Design the right-hand support of a robot's head pivot. It also carries the angle sensor and the end stop. Datum: the neck's vertical axis, X forward, Y left; z 0 is the top of the left support's foot, on which this part stands.

- Foot: round a 26 mm spigot, four M4 screws on a 44 mm circle at 45°.
- Pivot: along Y at z 89; bearing cup on a face at y −30.5, 15 mm spigot, M3 screws at x ±12.5.
- Sensor board: inside, on two M3 standoffs at x 0, z 75 and 103.
- Stop post: outside, one M5 screw at x 0, z 52. It is pushed with up to 400 N fore or aft, 18 mm out from the face.
- Left support: leg at y 28 to 30.5, flanges' inner faces at x ±26.5; M4 screws from outside at y 0, z 19 and 61.
- The head frame swings outside y −47.5 and 36 mm above the pivot.

Head load 90 N at z 255. Yearly need: 1,000, indoors.

The stop's push is the awkward load, because it tries to twist the leg's face. The leg is therefore a channel: 2.5 mm S355, laser-cut, with both edges bent inward from z 11 to 69, so the stop's hole at z 52 lies between flanges.

The leg is 43 mm wide. That puts the flanges' outer faces at x ±26.5, flat against the left support's, and the two make a box. The tie holes are 5.4 mm for press-in M4 nuts, because the screws come from outside.

The foot lies under the four turntable screws. From the side, the head load gives 90 × 255 = 23 N m, about 390 N up the leg, 58.5 mm from the other. Bent 13.7 mm from the screw line, the net foot sees about 150 MPa. From in front it is worse: if the box shares the 23 N m evenly between the two feet, 11.5 N m over screws 31.1 mm apart pulls one side of this foot up with about 370 N. With the same 13.7 mm, on that half's net 17.3 mm, this gives about 280 MPa, under the steel's 355. But the stop that then holds the head stands on this leg alone, and the box is open at both ends, so an even share is not sure. With all 23 N m on this foot, the same sum gives about 740 N and 560 MPa, well over 355.

The cup and sensor holes suit press-in nuts and standoffs. How the face yields round the stop is to be tested. So is the foot, with 90 N from in front at z 255 and the head against its stop; if it stays bent, a thick steel bar under the two screw heads next to the leg, reaching out to the bend, must shorten the 13.7 mm.

The model, in OpenSCAD:

```openscad
/*
Yoke right. Carries encoder and stop; its foot lies on the left one's.

Heights here are from the floor: the brief's z 0 lies at 623.
*/

$fn = 96;
eps = 0.01;

SIDES = [1, -1];  // left, right
TILT_Z = 712;
PLATE = 2.5;
BEND = 2 * PLATE;
CLINCH_3 = 4.2;  // self-clinching nuts: shank
CLINCH_4 = 5.4;
YOKE_CIRCLE = 44;
TABLE_TOP = 618;
SPIGOT_D = 26;
YOKE_Z = TABLE_TOP + PLATE;
YOKE_Y = 28;
YOKE_X = 21.5;
YOKE_BOX = [634, 692];  // the legs' flanges: from, to
YOKE_LAP = 8;           // how far each passes the middle
YOKE_TIES = [642, 684]; // heights of their screws
CUP_Y = YOKE_Y + PLATE;
CUP_SCREW = 12.5;
CUP_SPIGOT = 15;
TILT_STOP_R = 37;
ENCODER_SCREW = 14;

YOKE_SCREWS = [for (k = [0:3]) YOKE_CIRCLE / 2 * [cos(45 + 90 * k), sin(45 + 90 * k)]];
CUP_SCREWS = [for (side = SIDES) [side * CUP_SCREW, TILT_Z]];
ENCODER_SCREWS = [for (side = SIDES) [0, TILT_Z + side * ENCODER_SCREW]];
TIE_SCREWS = [for (z = YOKE_TIES) [z, 0]];

module holes(d, places) {
    for (place = places)
        translate(place) circle(d = d);
}

// A flat's outline, along y; the corners at its far end are rounded.
module tongue(width, from, to, radius) {
    hull() {
        translate([-width / 2, from]) square([width, to - from - radius]);
        for (side = SIDES)
            translate([side * (width / 2 - radius), to - radius]) circle(radius);
    }
}

// The bend between two flats that run along x and y; its outer corner is the z axis.
module elbow(length) {
    step = 360 / $fn;
    centre = [BEND, BEND];
    linear_extrude(length)
        polygon([
            [BEND + eps, 0],
            for (a = [270:-step:180]) centre + BEND * [cos(a), sin(a)],
            [0, BEND + eps],
            [PLATE, BEND + eps],
            for (a = [180:step:270]) centre + (BEND - PLATE) * [cos(a), sin(a)],
            [BEND + eps, PLATE]
        ]);
}

module yoke_foot() {
    linear_extrude(PLATE)
        difference() {
            tongue(2 * YOKE_X, BEND - CUP_Y, YOKE_X + 1, 3);
            circle(d = SPIGOT_D + 0.2);
            holes(4.2, YOKE_SCREWS);
        }
}

module flange() {
    low = YOKE_BOX[0];
    high = YOKE_BOX[1];
    translate([-YOKE_X - BEND, -CUP_Y, low]) elbow(high - low);
    translate([-YOKE_X - PLATE, 0, 0])
        rotate([0, -90, 0])
            linear_extrude(PLATE)
                difference() {
                    translate([(low + high) / 2, 0])
                        tongue(high - low, BEND - CUP_Y, YOKE_LAP, 3);
                    holes(CLINCH_4, TIE_SCREWS);
                }
}

// A channel on a foot whose underside lies at that height. Screwed together by their flanges, the two legs make a box.
module yoke_leg(foot) {
    translate([-YOKE_X, -CUP_Y, foot])
        rotate([90, 0, 90]) elbow(2 * YOKE_X);
    translate([0, -YOKE_Y, 0])
        rotate([90, 0, 0])
            linear_extrude(PLATE)
                difference() {
                    tongue(2 * YOKE_X, foot + BEND, TILT_Z + YOKE_X, YOKE_X - 1);
                    holes(CUP_SPIGOT + 0.1, [[0, TILT_Z]]);
                    holes(CLINCH_3, CUP_SCREWS);
                    holes(5.2, [[0, TILT_Z - TILT_STOP_R]]);
                    holes(CLINCH_3, ENCODER_SCREWS);
                }
    flange();
    mirror([1, 0, 0]) flange();
}

union() {
    translate([0, 0, YOKE_Z + PLATE]) yoke_foot();
    yoke_leg(YOKE_Z + PLATE);
}
```
